- The piece closes the bottom of a square steel column and fixes it to a deck. It also carries a lift's inner tube.
- Datum: column axis, deck surface.
- Column: 50 mm square tube, 1.5 mm wall, inner corners R2.5, its weld seam left proud inside, up the middle of the +y wall; joined to this piece for good. Its end stands on the deck, so nothing may stand proud below.
- Inner tube: 25 mm outside, centred at x 0.5, also joined for good; it presses down with 200 N.
- Deck: 6 mm thick, four M6 screws from below on a 32 mm square.
- A sliding shoe inside the column comes down to 14 mm above the deck.
- The column presses down with up to 550 N, and pulls up with up to 150 N.
- Dry rooms; 240 a year.

The column is steel and a weld joins it for good, so I mill the foot from S235 flat bar. It is 46.7 mm square, which leaves 0.15 mm a side in the 47 mm bore, and its R4 corners clear the tube's R2.5. With four plain sides it wouldn't clear the tube's seam: even pushed to the far wall it would leave only 0.3 mm there, and a seam left as welded stands higher. So a groove 6 mm wide and 1.5 mm deep runs up the middle of its +y side, over the full height.

The shoe allows 14 mm of height and I use 12. M6 × 16 screws through the 6 mm deck then find 10 mm of thread and end 2 mm below the top. The pull is small for them: 150 N over four.

A 25.3 mm hole, 0.5 mm off centre, takes the inner tube; at least 6.6 mm of metal remains between it and each thread. The lower edge has a 2 mm chamfer all round, except across the groove, where only 0.5 mm of it is left. The weld that joins the column lies in this chamfer, stops at each side of the groove and can be ground flush, so the foot sits flat on the deck.

The model, in CadQuery:

```python
"""Column foot."""

import cadquery as cq

PILOT_PLAY = 0.3
LOWER = 50
UPPER = 45
LOWER_WALL = 1.5
TUBE_WALL = 2
FOOT_T = 12
FOOT_PITCH = 32
FOOT_BEVEL = 2
SEAM_SLOT = 6
SEAM_DEPTH = 1.5
NUT_TUBE_D = 25
HOUSING_T = 5
GEARBOX = (40, 36, 17, UPPER / 2 - HOUSING_T)  # the lift's gearbox, at the top of the 45 mm tube that slides in the column: long, wide, over and under its cross shaft
SCREW_OFFSET = UPPER / 2 - TUBE_WALL - GEARBOX[0] / 2  # x of the inner tube: in line with the gearbox, which lies against one wall of the 45 mm tube

size = LOWER - 2 * LOWER_WALL - PILOT_PLAY
foot = (
    cq.Workplane("XY")
    .rect(size, size)
    .extrude(FOOT_T)
    .edges("|Z")
    .fillet(2 * FOOT_BEVEL)
    .faces("<Z")
    .edges()
    .chamfer(FOOT_BEVEL)  # takes the weld
    .faces(">Z")
    .workplane(origin=(0, 0, FOOT_T))
    .pushPoints([(SCREW_OFFSET, 0)])
    .hole(NUT_TUBE_D + PILOT_PLAY)
    .rarray(FOOT_PITCH, FOOT_PITCH, 2, 2)
    .hole(6)
)

# groove that clears the column's seam
groove = cq.Workplane("XY").box(SEAM_SLOT, 2 * SEAM_DEPTH, FOOT_T).translate((0, size / 2, FOOT_T / 2))

result = foot.cut(groove)
```
